The side panel of a robot cart's cabinet stops 25 mm short of the cabinet's outline along the bottom, front and top. Please design the border that fills this strip and softens the corner.

Seen from the side, with x forward from the cart's middle and z up from the floor, the outline runs along z = 208, up x = 312 and back along z = 1038. Its corners have radii of 72 mm below and 200 mm above. The border starts at x = −241 at the bottom and ends at the top plate, x = 14.6. It is fixed to the inner face of the panel, and nothing may show outside.

The front covers end 14.5 mm inboard of that face, and can sit 2 mm to either side. Mounting bosses behind the panel reach forward to x = 266. Hands and cloths pass over the edge daily. Any plastic must be V0. 200 a year.

The border follows a C about 553 mm long and 830 mm high. A mould of that size isn't worth it for 200 a year, and a strip this wide would buckle if it were bent edgewise round the 72 mm corner. So it is routed in one piece from 12 mm ABS V0 sheet.

The strip is 35 mm wide: 25 mm fills the visible border, and 10 mm laps behind the panel as a glue land. Along the front its inner edge is at x = 277, which leaves 11 mm to the bosses.

With covers 14.5 mm inboard, a 12 mm thickness leaves 2.5 mm, more than the 2 mm that they can stray. The outer edge gets a 10 mm radius, so hands and cloths meet no corner; 2 mm of square edge remains toward the covers. The top end stops at x = 15, 0.4 mm from the top plate.

CAD program (build123d, mm):

```python
"""Near edge trim."""

from build123d import *

DECK_Z = 208
HALF_W = 200
PANEL_T = 10
PANEL_REAR_X = -241
FRONT_X, TOP_Z, SHOULDER_R, TOE_R = 312, 1038, 200, 72
TRIM_W = 25
TRIM_LAP = 10
TRIM_T = 12
TRIM_R = 10
TRIM_X = 15
Y = Vector(0, 1, 0)


def rounded_outline(points, plane=Plane.XY):
    """A sketch through corners (x, y) or (x, y, radius)."""
    with BuildSketch(plane) as outline:
        with BuildLine():
            Polyline(*[p[:2] for p in points], close=True)
        make_face()
        for x, y, r in [p for p in points if len(p) > 2]:
            fillet(outline.vertices().sort_by_distance((x, y, 0))[0], r)
    return outline.sketch


def side_plane(y):
    return Plane.XZ.offset(-y)


def flank(inset):
    """The corners of the cabinet's side, from the bottom round the front."""
    return [(FRONT_X - inset, DECK_Z + inset, TOE_R - inset), (FRONT_X - inset, TOP_Z - inset, SHOULDER_R - inset)]


def trim_corners():
    wide = TRIM_W + TRIM_LAP
    return [(PANEL_REAR_X, DECK_Z), *flank(0), (TRIM_X, TOP_Z), (TRIM_X, TOP_Z - wide), *flank(wide)[::-1], (PANEL_REAR_X, DECK_Z + wide)]


side = -1

with BuildPart() as trim:
    extrude(rounded_outline(trim_corners(), side_plane(PANEL_T - HALF_W)), amount=TRIM_T, dir=Y)
    outer = rounded_outline([(PANEL_REAR_X - 9, DECK_Z), *flank(0), (PANEL_REAR_X - 9, TOP_Z)], side_plane(PANEL_T - HALF_W)).wire()
    fillet([e for e in trim.edges() if outer.distance_to(e @ 0.5) < 0.01], TRIM_R)
    if side > 0:
        mirror(about=Plane.XZ, mode=Mode.REPLACE)

result = trim.part
```
